- Mounted half of a pneumatic clamp's head, enclosing a toggle linkage against weld spatter. 3,000 a year.
- Datum: cylinder face x = 0, rod line y = 0, split face z = 0; this half lies below.
- Pivot at x −134.5, y 37: 25.4 shaft in a needle cup 31.75 x 11.1, starting 11.3 deep, with a thrust washer 38.1 x 0.8 on the lever's side and an O-ring 25 x 1.5 on the outer side. Lever sweeps 36 mm radius, 10.4 deep.
- Roller 28 x 13, from 6.15 deep, travels x −156.9 to −100.6, pressing toward −y with 22.7 kN at worst. A 22 mm square rod end follows.
- Stop block 10 x 12, 14.5 deep, at x −121.5, y 61.5.
- Release button, 15.8 diameter, on the rod line at the nose.
- Bracket face 25.4 deep; holes at x −26.5 and −77.3, y ±28.6: 3/8-16 on one diagonal, 3/8 dowels on the other.
- Cylinder: M8 bolts on a 56.5 square; gland nose 31.95, 6 long.
- Mating half: two 6 mm dowels, four M5 screws.
- Each half is machined alone.

The roller load decides the material. A track pressed with 22.7 kN must be hard, so the half is sand cast in 42CrMo4, quenched and tempered, and the track is induction hardened and ground in place. No separate rail is needed.

About 18 mm of steel stands behind most of the track. The slot is 28.2 mm wide, so the roller touches one side only and can roll. A rib raised over the slot leaves a 4.75 mm roof while the shelf around it stays at 17.5 mm.

Outside walls have at least 1° of draft and cored rooms 2°. Split face and pads carry 2 mm of stock, the cylinder face 3 mm.

Because the half is finished alone, bearing seat and track are cut in one holding from the dowel holes. Those holes are 5.98 mm, to grip the dowels. The gland's pilot is bored 32.15 mm, so 0.2 mm of play absorbs the error between the halves. The stop block's pocket is 0.04 mm tight, and the solid casting backs it.

CAD program (CadQuery, mm):

```python
"""Lower housing."""

import cadquery as cq
from math import asin, copysign, cos, radians, sqrt, tan

M5 = (5, 0.8)
M8 = (8, 1.25)
UNC_3_8 = (9.525, 25.4 / 16)
DRILL_POINT, EDGE, LEAD = 118, 0.3, 0.5  # a broken edge, and a lead-in
PIVOT_X, PIVOT_Y = -134.5, 37
CRANK, LINK = 22, 37
PAST_CENTRE = 0.4  # the slider pin stands this far beyond dead centre, which locks the arm
LOCK_PLAY, STOP_SQUEEZE = 0.05, 0.045
LINK_SPAN = LINK - LOCK_PLAY
LINK_LEAN = asin(PAST_CENTRE / LINK_SPAN)
CRANK_DROP = PIVOT_Y - LINK_SPAN * cos(LINK_LEAN)
CRANK_REACH = sqrt(CRANK**2 - CRANK_DROP**2)
CRANK_PIN = (PIVOT_X - CRANK_REACH, PIVOT_Y - CRANK_DROP)
SLIDER_X = CRANK_PIN[0] - PAST_CENTRE
PRESS = 0.02
LINK_T = 12
SIDE_PLAY = 0.15
LEVER_FORK = LINK_T + 2 * SIDE_PLAY
ROLLER_D = 28
ROLLER_W = 13
ROLLER_Z = LEVER_FORK / 2
SLIDER_PIN_L = 2 * (ROLLER_Z + ROLLER_W)
TRACK_Y, SLOT_PLAY, SLOT_R, SLOT_ROOT_R = -ROLLER_D / 2, 0.2, 5.5, 1  # the track, away from the pivot, is induction hardened and ground
ROD_END_NOSE = 13
HEAD_L, DRAFT, RIB_DRAFT, STOCK, FLANGE_STOCK = 200, 1, 3, 2, 3
SHELF_Z, RIB_Z, PAD_Z, NECK_Z, EAR_Z = 17.5, 24.2, 25.4, 23, 37.5
HALF_W, RIB_HALF_W, NOSE_HALF_W, NOSE_TIP_HALF_W, PAD_W, EAR_W = 38, 18.5, 14, 13, 20.5, 17.5
PAD_FRONT, PAD_REAR, EAR_T, NOSE_PAD_L = -89.5, -13, 9.5, 13.5
FRONT_X, BACK_Y, BEVEL_X, BEVEL_Y = -195, -32.7, -169.5, -19
BULGE_X, BULGE_Y, NECK_Y = -102, 75, 36.5
BODY_END = PAD_FRONT + 12  # inside the mounting block
PLAN = [(BODY_END, BACK_Y, 4), (BODY_END, NECK_Y, 4), (BULGE_X, NECK_Y, 5), (BULGE_X, BULGE_Y, 9), (-138, BULGE_Y, 60), (-186.5, 64, 10),
        (FRONT_X, 40, 30), (FRONT_X, BEVEL_Y, 4), (BEVEL_X, BACK_Y, 6)]
BOSS_R, SEAL_BOSS_R, COLLAR_R = 24.3, 18.5, 30
EDGE_R, SHELF_EDGE_R, RIB_EDGE_R, ROOT_R, NECK_ROOT_R, PAD_R, NOSE_R, VALLEY_R = 2, 1.5, 2.5, 2, 1.5, 3.5, 2.5, 4
POCKET_X, POCKET_L, POCKET_Z, POCKET_DEPTH, POCKET_MOUTH_R = -56.7, 23, 11.8, 8.5, 1.5
MOUNT_X, MOUNT_PITCH, MOUNT_SPAN = -26.5, 50.8, 57.15  # 2 x 2-1/4 in pattern: 3/8-16 on one diagonal, 3/8 dowels on the other
MOUNT_TAPPED = [(MOUNT_X, MOUNT_SPAN / 2), (MOUNT_X - MOUNT_PITCH, -MOUNT_SPAN / 2)]
MOUNT_REAMED = [(x, -y) for x, y in MOUNT_TAPPED]
SCREW_ROW_Y, SCREW_X = -25.3, -110.3
SCREWS = [(-166.5, SCREW_ROW_Y), (SCREW_X, SCREW_ROW_Y), (SCREW_X, 67), (-180, 55)]  # the fourth, under the arm
SCREW_TAP, SCREW_DRILL = 10, 12
TIE_PITCH = 56.5
TIE_TAP = 12.5
CORE_DRAFT, CHAMBER_Z = 2, 12.5
CHAMBER = [(-188, 17, 4), (-169.5, 17, 3), (-169.5, 2, 3), (-90, 2, 3), (-90, 30, 5), (-108.5, 30, 8), (-110, 46, 8),
           (-120.5, 53.5, 3), (-120.5, 68.5, 4), (-140, 68.5, 20), (-170, 61, 5), (-172.5, 49, 7), (-188, 43, 5)]
SLOT_Z = SLIDER_PIN_L / 2 + 0.3
SLOT_FRONT, SLOT_REAR = SLIDER_X - ROLLER_D / 2, -78  # closing ends with the rollers against the slot's front
HOLLOW_SIDE, HOLLOW_Z = [(-84, 19, 4), (-70, 19, 4), (-66, 24, 4), (-37, 24, 4), (-33, 19, 4), (-9, 19, 4)], 19
ROD_WAY_W, ROD_WAY_Z = 26, 13
PILOT_D, PILOT_PLAY, PILOT_DEPTH = 32, 0.15, 7
DOWELS = [(-138.5, -24), (-13, 29)]
DOWEL_D = 6
DOWEL_DEPTH = 8.5
DOWEL_PILOT_D = 5.8
DOWEL_PILOT_DEPTH = 9.5
CUP_OD = 31.75
CUP_L = 11.1
THRUST_Z, THRUST_BOSS_D, THRUST_FACE_D = 11.3, 39, 41
CUP_END_Z, SHAFT_SEAL_OD, SHAFT_SEAL_Z, LIP_D = THRUST_Z + CUP_L, 27.9, 24.3, 25.8
STOP_FACE, STOP_Y, STOP_W, STOP_L, STOP_Z, STOP_R = 8, 24.5, 10, 12, 14.5, 3
STOP_PRESS = 0.04
STOP_AT = (PIVOT_X + STOP_FACE + STOP_W / 2 - STOP_SQUEEZE, PIVOT_Y + STOP_Y)
BUTTON_BORE = 16
BUTTON_TIP_BORE = 8
BUTTON_PROUD = 6
BUTTON_FREE = 0.5  # it can go this much further out, so its clip never keeps the toggle from locking
CLIP_GROOVE_W = 0.8
CLIP_LAND = 1.2
BUTTON_X, BUTTON_END = -HEAD_L - BUTTON_PROUD, SLIDER_X - ROD_END_NOSE
CLIP_WALL = BUTTON_END - CLIP_LAND - CLIP_GROOVE_W - BUTTON_FREE
BUTTON_WALL_T, BUTTON_BORE_END = 5, -184.5
STEP_WALL = CLIP_WALL - BUTTON_WALL_T
STEP_POCKET_W, STEP_POCKET_Z, CLIP_POCKET_W, CLIP_POCKET_L, CLIP_POCKET_Z = 22, 8.5, 18, 10, 6


def tap_drill(thread):
    """The stock drill for a thread."""
    d = thread[0] - thread[1]
    step = 0.05 if d <= 13 else 0.25
    return round(round(d / step) * step, 2)


def point_of(d):
    """The length of a twist drill's point."""
    return d / 2 / tan(radians(DRILL_POINT / 2))


def outline(corners, plane="XY", origin=(0, 0, 0), inset=0):
    """A closed wire through corners (u, v), or (u, v, radius) where the corner is rounded; inset moves all its sides inward."""
    area = sum(a[0] * b[1] - b[0] * a[1] for a, b in zip(corners, corners[1:] + corners[:1]))
    corners = corners if area > 0 else corners[::-1]
    points = [cq.Vector(c[0], c[1]) for c in corners]
    ways = [(b - a).normalized() for a, b in zip(points, points[1:] + points[:1])]
    path = []
    for (u, v, *radius), before, after in zip(corners, ways[-1:] + ways[:-1], ways):
        turn = before.x * after.y - before.y * after.x  # negative where the corner is hollow
        corner = cq.Vector(u, v) + (after - before) * (inset / turn)
        if radius:
            r = radius[0] - copysign(inset, turn)
            half = before.getAngle(after) / 2
            middle = corner + (after - before).normalized() * (r / cos(half) - r)
            path.append([corner - before * (r * tan(half)), middle, corner + after * (r * tan(half))])
        else:
            path.append([corner])
    last = path[-1][-1]
    sketch = cq.Workplane(plane, origin=origin).moveTo(last.x, last.y)
    for start, *arc in path:
        sketch = sketch.lineTo(start.x, start.y)
        if arc:
            sketch = sketch.threePointArc(*arc)
    return sketch.wire()


def turned(corners):
    """A round piece about z, from its (diameter, z) outline."""
    return outline([(d / 2, *rest) for d, *rest in corners], "XZ").revolve(360, (0, 0, 0), (0, 1, 0))


def stepped_hole(*steps):
    """A hole down from z = 0: steps of (diameter, depth, flat floor or not), with a chamfered mouth."""
    corners = [(0, 0), (steps[0][0] + 2 * EDGE, 0), (steps[0][0], -EDGE)]
    for (d, depth, flat), following in zip(steps, [s[0] for s in steps[1:]] + [0]):
        corners += [(d, -depth), (following, -depth - (0 if flat else point_of(d - following)))]
    return turned(corners)


def tapped_hole(thread, tap, drill):
    return stepped_hole((thread[0], tap, True), (tap_drill(thread), drill, False))


def round_near(body, point, radius):
    """Fillets the edge that passes nearest to a point."""
    spot = cq.Vertex.makeVertex(*point)
    edge = min(body.edges().vals(), key=lambda e: e.distance(spot))
    return body.newObject([edge]).fillet(radius)


def drafted(corners, top, edge=EDGE_R, angle=DRAFT, foot=-STOCK):
    """A block of the casting that rises from the parting with draft; its top edges are rounded."""
    lower = outline(corners, origin=(0, 0, foot)).val()
    upper = outline(corners, origin=(0, 0, top), inset=(top - foot) * tan(radians(angle))).val()
    block = cq.Workplane(obj=cq.Solid.makeLoft([lower, upper], True))
    if edge:
        block = block.faces(">Z").edges().fillet(edge)
    return block


def hollowed(corners, top, edge=EDGE_R):
    return drafted(corners, top, edge, CORE_DRAFT)


def rectangle(x0, x1, y0, y1, radius):
    return [(x0, y0, radius), (x1, y0, radius), (x1, y1, radius), (x0, y1, radius)]


def cast_body():
    """The shelf, the rib over the guide slot, and the pivot boss that grows out of the rib."""
    plan = [(BODY_END - 2, -RIB_HALF_W, 4), (BODY_END - 2, RIB_HALF_W, 4), (PIVOT_X + BOSS_R, RIB_HALF_W, 4), (PIVOT_X + BOSS_R, PIVOT_Y + BOSS_R, BOSS_R - 1),
            (PIVOT_X - BOSS_R, PIVOT_Y + BOSS_R, BOSS_R - 1), (PIVOT_X - BOSS_R, RIB_HALF_W, 4), (-HEAD_L - 10, RIB_HALF_W, 4), (-HEAD_L - 10, -RIB_HALF_W, 4)]
    shelf = cq.Workplane("XY", origin=(0, 0, -STOCK)).rect(3 * HEAD_L, HEAD_L).extrude(SHELF_Z + STOCK)
    rib = drafted(plan, RIB_Z, RIB_EDGE_R, RIB_DRAFT, SHELF_Z).union(shelf)
    root = rib.faces("|Z").faces(">Z[1]").val().innerWires()[0]
    rib = rib.newObject(root.Edges()).fillet(ROOT_R)
    rib = rib.intersect(drafted(PLAN, RIB_Z + 0.2, RIB_EDGE_R))
    walls = rib.faces().filter(lambda face: face.BoundingBox().zmin < 0 < face.BoundingBox().zmax)
    return walls.edges().filter(lambda edge: abs(edge.Center().z - SHELF_Z) < 0.01).fillet(SHELF_EDGE_R)


def cast_flange():
    """Two ears for the tie bolts, with a round collar between them."""
    lean = (EAR_Z + STOCK) * tan(radians(DRAFT))
    inner, start = HALF_W - EAR_W, (-2 * EAR_T, 0, 0)
    flange = cq.Workplane("YZ", origin=start).circle(COLLAR_R).extrude(4 * EAR_T)
    for side in (1, -1):
        ear = [(side * HALF_W, -STOCK), (side * (HALF_W - lean), EAR_Z, PAD_R), (side * (inner + lean), EAR_Z, PAD_R), (side * inner, -STOCK)]
        flange = flange.union(outline(ear, "YZ", start).extrude(4 * EAR_T))
    for side in (1, -1):
        flange = round_near(flange, (0, side * inner, sqrt(COLLAR_R**2 - inner**2)), VALLEY_R)
    # front and rear lean with the draft
    profile = [(FLANGE_STOCK, -STOCK), (FLANGE_STOCK - lean, EAR_Z), (-EAR_T, EAR_Z), (-EAR_T - lean, -STOCK)]
    flange = flange.intersect(outline(profile, "XZ", (0, 2 * HALF_W, 0)).extrude(4 * HALF_W))
    return flange.faces("<X").edges("not <Z").fillet(RIB_EDGE_R)


def side_walls():
    return drafted(rectangle(-HEAD_L, HEAD_L, -HALF_W, HALF_W, PAD_R), EAR_Z + STOCK, 0)


def cast_mount():
    """The mounting block, its two pads and the flange, with blended roots; the neck dips between each pad and its ear."""
    inner, wide, front = HALF_W - PAD_W, HALF_W + 2 * PAD_R, PAD_FRONT + PAD_R
    section = [(wide, -STOCK), (wide, NECK_Z), (inner + 8, NECK_Z, 10), (inner + 3, RIB_Z, 10)]
    mount = outline(section + [(-y, *rest) for y, *rest in section[::-1]], "YZ", (front, 0, 0)).extrude(-EAR_T / 2 - front)
    for side in (1, -1):
        mount = mount.union(drafted(rectangle(PAD_FRONT, PAD_REAR, side * inner, side * HALF_W, PAD_R), PAD_Z + STOCK, 0))
    mount = mount.union(cast_flange())
    for root in ((-EAR_T, 0, RIB_Z), (POCKET_X, inner, RIB_Z), (POCKET_X, -inner, RIB_Z)):
        mount = round_near(mount, root, NECK_ROOT_R)
    return mount.intersect(side_walls())


def cast_outside():
    """The half as cast, with stock on split face, flange and pads; it is drawn above the split face, and mirrored below it at the end."""
    # shelf, guide rib and pivot boss
    boss = cq.Workplane("XY", origin=(PIVOT_X, PIVOT_Y, SHELF_Z)).circle(SEAL_BOSS_R).extrude(PAD_Z + STOCK - SHELF_Z, taper=RIB_DRAFT)
    casting = cast_body().union(boss)
    root = casting.faces("|Z").faces(">Z[-2]").val().innerWires()[0]
    casting = casting.newObject(root.Edges()).fillet(ROOT_R)
    # nose
    nose = [(-HEAD_L, NOSE_TIP_HALF_W, NOSE_R), (NOSE_PAD_L - HEAD_L, NOSE_HALF_W, PAD_R)]
    casting = casting.union(drafted(nose + [(x, -y, r) for x, y, r in nose[::-1]], PAD_Z + STOCK, 0))
    casting = round_near(casting, (NOSE_PAD_L - HEAD_L, 0, RIB_Z), ROOT_R)
    return casting.union(cast_mount())


def edge_pockets():
    """The room in each side wall, with its rounded mouth."""
    def room(side, extra):
        x = POCKET_L / 2 + extra
        return hollowed(rectangle(POCKET_X - x, POCKET_X + x, side * (HALF_W - POCKET_DEPTH - extra), side * (HALF_W + 8), 3), POCKET_Z + extra)

    walls = side_walls()
    for side in (1, -1):
        walls = walls.cut(room(side, 0))
        walls = round_near(walls, (POCKET_X, side * HALF_W, POCKET_Z), POCKET_MOUTH_R)
    return room(1, 2 * POCKET_MOUTH_R).union(room(-1, 2 * POCKET_MOUTH_R)).cut(walls)


def cast_hollows():
    """The rooms that the core leaves, with stock in slot and bearing seat."""
    # lever chamber, slot, hollow and rod way
    rooms = (
        hollowed(CHAMBER, CHAMBER_Z)
        .union(hollowed(rectangle(SLOT_FRONT + STOCK, SLOT_REAR, TRACK_Y + STOCK, -TRACK_Y - STOCK, 4), SLOT_Z - STOCK))
        .union(hollowed(HOLLOW_SIDE + [(x, -y, r) for x, y, r in HOLLOW_SIDE[::-1]], HOLLOW_Z))
        .union(hollowed(rectangle(MOUNT_X, 20, -ROD_WAY_W / 2, ROD_WAY_W / 2, 11), ROD_WAY_Z, 10))
    )
    # bearing seat
    foot = THRUST_BOSS_D + 3 * ROOT_R
    boss = turned([(0, THRUST_Z - STOCK), (THRUST_BOSS_D, THRUST_Z - STOCK), (THRUST_BOSS_D + 0.6, CHAMBER_Z, ROOT_R), (foot, CHAMBER_Z), (foot, SHELF_Z), (0, SHELF_Z)])
    bore = turned([(0, 0), (CUP_OD - 3, 0), (CUP_OD - 5, CUP_END_Z - STOCK, 3), (0, CUP_END_Z - STOCK)])
    rooms = rooms.cut(boss.translate((PIVOT_X, PIVOT_Y, 0))).union(bore.translate((PIVOT_X, PIVOT_Y, 0)))
    return rooms.union(edge_pockets())


def guide_slot():
    slot = outline(rectangle(SLOT_FRONT, SLOT_REAR, TRACK_Y, SLOT_PLAY - TRACK_Y, SLOT_R)).extrude(SLOT_Z)
    return slot.faces(">Z").edges().fillet(SLOT_ROOT_R)


def step_pocket_outline():
    return outline(rectangle(BUTTON_BORE_END, STEP_WALL, -STEP_POCKET_W / 2, STEP_POCKET_W / 2, STOP_R))


def clip_pocket_outline():
    return outline(rectangle(CLIP_WALL, CLIP_WALL + CLIP_POCKET_L, -CLIP_POCKET_W / 2, CLIP_POCKET_W / 2, STOP_R))


def stop_outline(play=0, at=(0, 0)):
    a, b = (STOP_W + play) / 2, (STOP_L + play) / 2
    return outline(rectangle(at[0] - a, at[0] + a, at[1] - b, at[1] + b, STOP_R + play / 2))


def along_x(piece):
    """Turns a piece drawn about z so that its z axis points along x."""
    return piece.rotate((0, 0, 0), (0, 1, 0), 90)


def housing_half():
    """All that is machined alike in both halves."""
    kept = cq.Workplane("XY", origin=(-2 * HEAD_L, 0, 0)).box(2 * HEAD_L, 6 * HALF_W, 2 * EAR_Z, centered=(False, True, False))
    half = cast_outside().cut(cast_hollows()).intersect(kept)
    half = half.cut(outline(rectangle(-HEAD_L - 10, PAD_REAR + 1, -2 * HALF_W, 3 * HALF_W, 1), origin=(0, 0, PAD_Z)).extrude(2 * STOCK))
    # guide slot, bearing seat, button way and pilot bore
    half = half.cut(guide_slot())
    seat = [(0, 0), (THRUST_FACE_D, 0), (THRUST_FACE_D, THRUST_Z), (CUP_OD + 2 * LEAD, THRUST_Z), (CUP_OD, THRUST_Z + LEAD), (CUP_OD, CUP_END_Z),
            (SHAFT_SEAL_OD, CUP_END_Z), (SHAFT_SEAL_OD, SHAFT_SEAL_Z), (LIP_D, SHAFT_SEAL_Z), (LIP_D, PAD_Z), (0, PAD_Z)]
    half = half.cut(turned(seat).translate((PIVOT_X, PIVOT_Y, 0)))
    half = half.cut(step_pocket_outline().extrude(STEP_POCKET_Z))
    half = half.cut(clip_pocket_outline().extrude(CLIP_POCKET_Z))
    pilot = PILOT_D + PILOT_PLAY
    for d, x0, x1 in ((BUTTON_BORE, BUTTON_X, BUTTON_BORE_END + 1), (BUTTON_TIP_BORE, STEP_WALL - 1, CLIP_WALL + 1), (pilot, -PILOT_DEPTH, 0)):
        half = half.cut(cq.Workplane("YZ", origin=(x0, 0, 0)).circle(d / 2).extrude(x1 - x0))
    half = half.cut(along_x(turned([(0, 0), (pilot + 2 * LEAD, 0), (pilot, -LEAD), (0, -LEAD)])))
    # tie-bolt threads and mounting holes
    for side in (1, -1):
        half = half.cut(along_x(stepped_hole((M8[0], TIE_TAP, True))).translate((0, side * TIE_PITCH / 2, TIE_PITCH / 2)))
    for x, y in MOUNT_TAPPED + MOUNT_REAMED:
        half = half.cut(stepped_hole((UNC_3_8[0], PAD_Z, True)).translate((x, y, PAD_Z)))
    return half


housing = housing_half().mirror("XY")
for x, y in SCREWS:
    housing = housing.cut(tapped_hole(M5, SCREW_TAP, SCREW_DRILL).translate((x, y, 0)))
for x, y in DOWELS:
    dowel_hole = stepped_hole((DOWEL_D - PRESS, DOWEL_DEPTH, True), (DOWEL_PILOT_D, DOWEL_PILOT_DEPTH, False))
    housing = housing.cut(dowel_hole.translate((x, y, 0)))
housing = housing.cut(stop_outline(-STOP_PRESS, STOP_AT).extrude(-STOP_Z))

result = housing
```
